This enclosure covers the front and right side of a machine's control bay, 240 mm wide, 860 deep and 645 high, and the side of a knee recess 120 deep to its left. From its front lower left corner (x right, y back, z up), the front holds an isolator with a 22 mm barrel at x 120, z 471. At x 69 and 171 come two 22 mm push buttons (z 385), two 42 mm gauges (z 293) with three M3 screws each, evenly spaced on a 26 mm radius with one at the top, and two regulators with 30 mm necks (z 206). A 36 x 16 mm socket with M3 screws 52 apart sits at x 200, z 555, and a 16 mm socket at x 209, z 28. The right side has a 16 mm gland at y 45, z 510, and needs service access about y 500, z 330: a 500 x 400 mm backplate with the electrics passes through, and a 580 x 470 mm cover closes it with six M4 screws, 10 mm in from its edges, at the corners and halfway along the long sides. Above z 605, frame tubes cross the recess side and an apron reaches x 4.5. Yearly: 200.

Three faces at right angles suggest one sheet with two bends, which leaves no seam on the visible corners. It is 1.5 mm DC01, laser-cut with every opening in the flat, then bent. The recess leg is 121.5 mm deep.

Barrels get 22.3 mm holes, the standard panel size; gauges and regulators get half a millimetre of play. Eight 4.2 mm holes take pressed-in M3 nuts, because 1.5 mm of sheet is too thin for a useful thread.

The service opening is 540 x 430 mm with 15 mm corners. Six 5.4 mm holes round it take pressed M4 nuts for a cover.

The recess leg and 4.5 mm of the front's left edge are cut away above z 603.5, otherwise they would run into the frame tubes and the apron.

The model, in CadQuery:

```python
"""Right pedestal, built from its front lower left corner.

The constants give places in the whole machine: x from the middle of its table, y from the front, z from the floor.
The corner lies there at x = KNEE_RIGHT, z = CAB_BOTTOM, which are taken off before anything is cut.
"""

import math
import cadquery as cq


def about(size, middle=0):
    """The span of that size about a middle."""
    return middle - size / 2, middle + size / 2


SKIN = 1.5
CAB_RIGHT = 745
CAB_D = 860
CAB_BOTTOM = 105
CAB_TOP = 750
CAB_H = CAB_TOP - CAB_BOTTOM
RIGHT_PEDESTAL_W = 240
KNEE_D = 120
KNEE_RIGHT = CAB_RIGHT - RIGHT_PEDESTAL_W
TUBE = 40
PAN_Z = CAB_TOP - TUBE - SKIN
COVER = (580, 470)
COVER_LAP = 20
COVER_Z = 435
SIDE_COVER_Y = 500
CONTROL_X, PANEL_HOLE = about(102, KNEE_RIGHT + RIGHT_PEDESTAL_W / 2), 22.3
ISOLATOR_AT, BUTTON_Z, GAUGE_Z, REGULATOR_Z = (KNEE_RIGHT + RIGHT_PEDESTAL_W / 2, 576), 490, 398, 311
PENDANT_SOCKET_AT = (705, 660)
FOOT_SOCKET_AT = (714, 133)
GAUGE_CASE_D, GAUGE_SCREWS = 42, [(26 * math.cos(math.radians(a)), 26 * math.sin(math.radians(a))) for a in (90, 210, 330)]
REGULATOR_NECK = 30
SOCKET_D = 16
D_SOCKET_BODY = (36, 16)
D_SOCKET_SCREWS = about(52)
CONTROL_NUTS = [(x + u, GAUGE_Z + v) for x in CONTROL_X for u, v in GAUGE_SCREWS] + [(PENDANT_SOCKET_AT[0] + u, PENDANT_SOCKET_AT[1]) for u in D_SOCKET_SCREWS]
MAINS_GLAND_AT = (45, 615)  # (y, z) on the right side


def cover_screws(size):
    """Six places round a cover of that size, about its middle."""
    return [(u, v) for u in (*about(size[0] - COVER_LAP), 0) for v in about(size[1] - COVER_LAP)]


CLINCH = {3: (4.2, 6.3, 1.5), 4: (5.4, 7.9, 2)}  # shank, body, height


def front(x, z):
    return x - KNEE_RIGHT, z - CAB_BOTTOM


# Folded sheet, bent to an inside radius of one thickness
pedestal = (
    cq.Workplane("XY")
    .polyline([
        (0, KNEE_D + SKIN),
        (0, 0),
        (RIGHT_PEDESTAL_W, 0),
        (RIGHT_PEDESTAL_W, CAB_D),
        (RIGHT_PEDESTAL_W - SKIN, CAB_D),
        (RIGHT_PEDESTAL_W - SKIN, SKIN),
        (SKIN, SKIN),
        (SKIN, KNEE_D + SKIN),
    ])
    .close()
    .extrude(CAB_H)
    .edges("|Z")
    .edges(cq.selectors.BoxSelector((1, 1, 0), (RIGHT_PEDESTAL_W - 1, 2, CAB_H)))
    .fillet(SKIN)
    .edges("|Z")
    .edges("<Y")
    .fillet(2 * SKIN)
)

# Room for the pan above the left flange
pan_bottom = PAN_Z - CAB_BOTTOM
pedestal = pedestal.cut(
    cq.Workplane("XY", origin=(0, 0, pan_bottom)).box(3 * SKIN, CAB_D, CAB_H - pan_bottom, centered=False)
)

# Front panel
pendant_socket = (
    cq.Workplane("XZ")
    .center(*front(*PENDANT_SOCKET_AT))
    .rect(D_SOCKET_BODY[0] + 1, D_SOCKET_BODY[1] + 1)
    .extrude(-SKIN)
    .edges("|Y")
    .fillet(1)
)
pedestal = (
    pedestal.copyWorkplane(cq.Workplane("XZ"))
    .pushPoints([front(*ISOLATOR_AT), *[front(x, BUTTON_Z) for x in CONTROL_X]])
    .circle(PANEL_HOLE / 2)
    .cutBlind(-SKIN)
    .pushPoints([front(x, GAUGE_Z) for x in CONTROL_X])
    .circle((GAUGE_CASE_D + 0.5) / 2)
    .cutBlind(-SKIN)
    .pushPoints([front(x, REGULATOR_Z) for x in CONTROL_X])
    .circle((REGULATOR_NECK + 0.5) / 2)
    .cutBlind(-SKIN)
    .pushPoints([front(*FOOT_SOCKET_AT)])
    .circle((SOCKET_D + 0.3) / 2)
    .cutBlind(-SKIN)
    .pushPoints([front(x, z) for x, z in CONTROL_NUTS])
    .circle(CLINCH[3][0] / 2)
    .cutBlind(-SKIN)
    .cut(pendant_socket)
)

# Right side: mains gland, the opening under the cover and the holes of its clinch nuts
cover_at = (SIDE_COVER_Y, COVER_Z - CAB_BOTTOM)
cover_opening = (
    cq.Workplane("YZ", origin=(RIGHT_PEDESTAL_W, 0, 0))
    .center(*cover_at)
    .rect(COVER[0] - 2 * COVER_LAP, COVER[1] - 2 * COVER_LAP)
    .extrude(-SKIN)
    .edges("|X")
    .fillet(15)
)
pedestal = (
    pedestal.copyWorkplane(cq.Workplane("YZ", origin=(RIGHT_PEDESTAL_W, 0, 0)))
    .pushPoints([(MAINS_GLAND_AT[0], MAINS_GLAND_AT[1] - CAB_BOTTOM)])
    .circle((SOCKET_D + 0.3) / 2)
    .cutBlind(-SKIN)
    .pushPoints([(cover_at[0] + u, cover_at[1] + v) for u, v in cover_screws(COVER)])
    .circle(CLINCH[4][0] / 2)
    .cutBlind(-SKIN)
    .cut(cover_opening)
)

result = pedestal
```
